- Carries torque from a plastic valve lever into the steel stem.
- Datum: stem axis and the body's top pad.
- Stem: 17 mm square, corners turned to 22 mm, ending at height 33.
- Fixed plate below: top at height 13.
- Lever: a boss of tough, unfilled plastic, 46 mm in diameter, with a web above height 37. The hub is pressed in from below; contact pressure should stay under 10 MPa.
- An M8 screw passes down through the web into the stem and clamps lever and hub on the stem's end.
- Torque: 90 Nm both ways, with little free play.
- Dry, 0 to 60 °C; 5,000 a year.

The square loads its socket near four corners, too hard for the lever's plastic. The hub takes that in PA6-GF30 and passes it on over a larger area.

Twelve splines stand out from a 28 mm core to 36 mm. About 20 mm of their length engages, so 90 Nm / 16 mm / 960 mm² gives about 6 MPa. Four of them lie over the square's corners, where the core alone would be thinnest. Their 0.6° draft makes them wedge tight when pressed in.

The socket measures 17.1 mm. Its top 8 mm is parallel and takes the torque with little play; below that it is drafted for the core, with a 45° lead-in. A flange, 38 mm across and 2.5 mm thick, hoops the open mouth.

A 4 mm floor rests on the stem's end, with a 9 mm hole for the screw. I estimate nearly 60 MPa of tension at full torque, close to what a weld line bears, so it needs a torque test.

CAD program (FreeCAD, mm):

```python
"""Drive hub. Glass-filled socket that spreads the square's torque into the handle; its floor lies on the stem's end."""

from math import cos, radians, sin, sqrt, tan

import FreeCAD as App
import Part
from FreeCAD import Vector

DRAFT, CORE_DRAFT = 1, 0.6
PLAY = 0.2
LEAD_ANGLE, LEAD_L = 20, 2.5  # lead-in of the splines, for the press into the lever
LEAD_W = LEAD_L * tan(radians(LEAD_ANGLE))
SLOPE = tan(radians(CORE_DRAFT))
PAD_Z = 168
STEM_TOP = 201
DRIVE_W = 17
PLATE_T = 13
SOCKET_Z = 37
SCREW_HOLE = 9
DRIVE_HUB_D, SQUARE_HOLE, SQUARE_R, SPLINES, SPLINE_W, SPLINE_R = 28, DRIVE_W + PLAY / 2, 2, 12, 3.6, 18
FLANGE_Z, FLANGE_R, FLANGE_T = PLATE_T + 1, 19, 2.5
SQUARE_SEAT = 8  # the parallel length of its square, which takes the lever's torque


def placed(points, angle, z):
    """The points turned about the hub's axis and raised to z."""
    turn = App.Rotation(Vector(0, 0, 1), angle)
    return [turn.multVec(p) + Vector(0, 0, z) for p in points]


def line(a, b):
    return Part.LineSegment(a, b).toShape()


def arc(a, b, c):
    return Part.Arc(a, b, c).toShape()


def spline_section(z):
    """The outline of the splines at height z; the draft rounds their roots."""
    grow = (SOCKET_Z - FLANGE_Z) * SLOPE
    inset = (z - FLANGE_Z) * SLOPE
    core_r = DRIVE_HUB_D / 2 + grow
    half_w = SPLINE_W / 2 + grow
    tip_x = SPLINE_R + grow - inset
    pitch = 360 / SPLINES

    # the root corner at the foot of the draft is the centre of the rounding
    corner = Vector(sqrt(core_r**2 - half_w**2), half_w, 0)
    to_side = Vector(0, -1, 0)
    to_axis = corner * (-1 / core_r)
    upper = [
        Vector(tip_x, half_w - inset, 0),
        corner + to_side * inset,
        corner + (to_side + to_axis).normalize() * inset,
        corner + to_axis * inset,
    ]
    lower = [Vector(p.x, -p.y, 0) for p in reversed(upper)]
    half_pitch = radians(pitch / 2)
    between = Vector(cos(half_pitch), sin(half_pitch), 0) * (core_r - inset)

    edges = []
    for i in range(SPLINES):
        angle = pitch / 2 + i * pitch
        p = placed(lower + upper + [between], angle, z)
        following = placed(lower[:1], angle + pitch, z)[0]
        edges += [
            arc(p[0], p[1], p[2]),
            line(p[2], p[3]),
            line(p[3], p[4]),
            line(p[4], p[5]),
            arc(p[5], p[6], p[7]),
            arc(p[7], p[8], following),
        ]
    return Part.Wire(edges)


def splines():
    """The drafted splines by which the handle turns its hub."""
    foot = FLANGE_Z + FLANGE_T / 2  # within the flange
    return Part.makeLoft([spline_section(foot), spline_section(SOCKET_Z)], True, True)


def square_section(grow, z):
    """The rounded square at height z, grown on all sides."""
    c = SQUARE_HOLE / 2 - SQUARE_R
    r = SQUARE_R + grow
    diagonal = c + r * sqrt(0.5)
    points = [Vector(c + r, -c, 0), Vector(c + r, c, 0), Vector(diagonal, diagonal, 0), Vector(c, c + r, 0)]
    edges = []
    for angle in (0, 90, 180, 270):
        p = placed(points, angle, z)
        edges += [line(p[0], p[1]), arc(p[1], p[2], p[3])]
    return Part.Wire(edges)


floor = STEM_TOP - PAD_Z
lead_in = Part.makeCone(  # lead-in for the press
    SPLINE_R - LEAD_W,
    SPLINE_R - LEAD_W + SOCKET_Z * LEAD_W / LEAD_L,
    SOCKET_Z,
    Vector(0, 0, SOCKET_Z),
    Vector(0, 0, -1),
)
# a flange hoops the mouth
flange = Part.makeCone(FLANGE_R, FLANGE_R - FLANGE_T * tan(radians(DRAFT)), FLANGE_T, Vector(0, 0, FLANGE_Z))
hub = splines().common(lead_in).fuse(flange).removeSplitter()

for start, taper in ((floor, 0), (floor - SQUARE_SEAT, CORE_DRAFT), (FLANGE_Z + 1, 45)):  # square: its seat, a drafted length and the lead-in
    grow = (start - FLANGE_Z) * tan(radians(taper))
    hub = hub.cut(Part.makeLoft([square_section(grow, FLANGE_Z), square_section(0, start)], True, True))
hub = hub.cut(Part.makeCylinder(SCREW_HOLE / 2, SOCKET_Z - FLANGE_Z, Vector(0, 0, FLANGE_Z)))

result = hub.removeSplitter()
Part.show(result)
```
